An 18.5 inch touch screen sits between two upright posts on a driverless truck, and this piece frames it and closes the space from front and below. The posts' inner faces are 600 mm apart and the posts are 60 mm deep. A cross bar 10 mm thick joins them at the top, its front face 2 mm behind the posts' front. Measured down from the bar's top, the screen's centre is at 153 mm; its body needs an opening of 440 x 250, its bezel covers 466 x 291, and it reaches 58 mm back. A removable rear cover is held at its lower edge by two M4 screws, 200 mm either side of centre and 293 mm down, which go into nuts welded to this piece. Staff touch and lean on the screen. One per truck, so 200 a year.

The front, the underside and an edge for the rear cover can all come from one sheet, so the housing is laser cut and folded twice from 2 mm S235. The sheet's thickness fills the 2 mm step in front of the cross bar, which brings the face flush with the posts.

It is 600 mm wide and is welded to both posts and the bar. They support three edges, and the fold stiffens the fourth, so thin sheet stands up to people leaning on it.

The front is 307 mm high. The opening leaves 80 mm of sheet at each side and 28 to 29 mm above and below, and the bezel hides the cut edge all round.

The underside is 58 mm deep. From it a 22 mm lip turns up at the back, with two 4.5 mm holes for the cover's screws. An M4 nut is welded over each hole on the inside, where no spanner reaches once the cover is on. Inside bends are tight, at 2 mm radius, so the front is flat from 4 mm above its lower edge, and the bezel, which ends 8.5 mm above that edge, lies on flat sheet.

The part in build123d (millimetres):

```python
"""Screen housing.

z is the height above the floor, with the cross bar's top at z = 1403. The screen faces -y, the posts' front is at y = -302, and x = 0 is midway between the posts.
"""

import math
from build123d import *

BACK_Y = -242  # back face of the posts
POST_X = 320
POST_Y = -272
POST_W = 40
POST_D = 60
JOINT_Z = 1403
POST_FRONT = POST_Y - POST_D / 2
POST_IN = POST_X - POST_W / 2
HOUSING_Z, HOUSING_T, BAR_T, BACK_SCREW_X = 1096, 2, 10, 200
SCREEN_Z = 1250
SCREEN_CUTOUT = (440, 250)
Z = Vector(0, 0, 1)
SIDES = (1, -1)
CLEAR = {3: 3.4, 4: 4.5, 5: 5.5, 6: 6.6, 8: 9, 10: 11, 12: 13.5}


def side(x):
    """Sketch plane with u = y and v = z."""
    return Plane.YZ.offset(x)


def front(y):
    """Sketch plane with u = x and v = z, facing -y as the screen does."""
    return Plane.XZ.offset(-y)


def corner(before, at, after):
    """Start, middle and end of the arc that rounds a corner."""
    p = Vector(at[:2])
    if len(at) < 3:
        return [p]
    a, b = (Vector(before[:2]) - p).normalized(), (Vector(after[:2]) - p).normalized()
    half = math.acos(a.dot(b)) / 2
    return [p + a * (at[2] / math.tan(half)), p + (a + b).normalized() * (at[2] / math.sin(half) - at[2]), p + b * (at[2] / math.tan(half))]


def track(points, closed=False):
    """Lines and arcs through the corners."""
    n = len(points)
    turns = [corner(points[k - 1], p if closed or 0 < k < n - 1 else p[:2], points[(k + 1) % n]) for k, p in enumerate(points)]
    edges = []
    for k, turn in enumerate(turns):
        if len(turn) == 3:
            edges.append(Edge.make_three_point_arc(*turn))
        if (closed or k < n - 1) and (turn[-1] - turns[(k + 1) % n][0]).length > 1e-6:
            edges.append(Edge.make_line(turn[-1], turns[(k + 1) % n][0]))
    return Wire(edges)


def sketch(points, plane=Plane.XY):
    turning = sum(a[0] * b[1] - a[1] * b[0] for a, b in zip(points, [*points[1:], points[0]]))
    return Face(track(points if turning > 0 else points[::-1], True)).moved(plane.location)


def rect(u0, u1, v0, v1, r=0):
    return [(u, v, r) if r else (u, v) for u, v in ((u0, v0), (u1, v0), (u1, v1), (u0, v1))]


def centred(w, h, r=0, u=0, v=0):
    return rect(u - w / 2, u + w / 2, v - h / 2, v + h / 2, r)


def inset(points, by, closed=True):
    """The same corners moved to the left of their direction of travel, with concentric radii."""
    moved, n = [], len(points)
    for k, p in enumerate(points):
        a, b = Vector(p[:2]) - Vector(points[k - 1][:2]), Vector(points[(k + 1) % n][:2]) - Vector(p[:2])
        a, b = (b if k == 0 and not closed else a).normalized(), (a if k == n - 1 and not closed else b).normalized()
        q = Vector(p[:2]) + Z.cross(a + b) * (by / (1 + a.dot(b)))
        moved.append((q.X, q.Y, *(r - math.copysign(1, a.cross(b).Z) * by for r in p[2:])))
    return moved


def pad(points, plane, depth, mode=Mode.ADD):
    extrude(sketch(points, plane), depth, dir=plane.z_dir, mode=mode)


def pocket(points, plane, depth):
    pad(points, plane, depth, Mode.SUBTRACT)


def bosses(d, spots, plane, depth, mode=Mode.ADD):
    extrude([Face(Wire.make_circle(d / 2)).moved(plane.location * Pos(*spot)) for spot in spots], depth, dir=plane.z_dir, mode=mode)


def holes(d, spots, plane, depth):
    bosses(d, spots, plane, depth, Mode.SUBTRACT)


def strip(points, t, plane, width):
    """Bent sheet: points run along one face, and the metal lies to their left."""
    pad(points + inset(points, t, False)[::-1], plane, width)


def mirrored(spots):
    return [(s * u, v) for s in SIDES for u, v in spots]


BACK_SCREWS = mirrored([(BACK_SCREW_X, JOINT_Z - BAR_T / 2), (BACK_SCREW_X, HOUSING_Z + 14)])

back = BACK_Y - HOUSING_T
with BuildPart() as housing:
    strip([(POST_FRONT, JOINT_Z), (POST_FRONT, HOUSING_Z, 4), (back, HOUSING_Z, 4), (back, HOUSING_Z + 22)], HOUSING_T, side(-POST_IN), 2 * POST_IN)
    pocket(centred(*SCREEN_CUTOUT, 3, v=SCREEN_Z), front(POST_FRONT), -HOUSING_T)
    holes(CLEAR[4], BACK_SCREWS, front(back), HOUSING_T)

result = housing.part
```
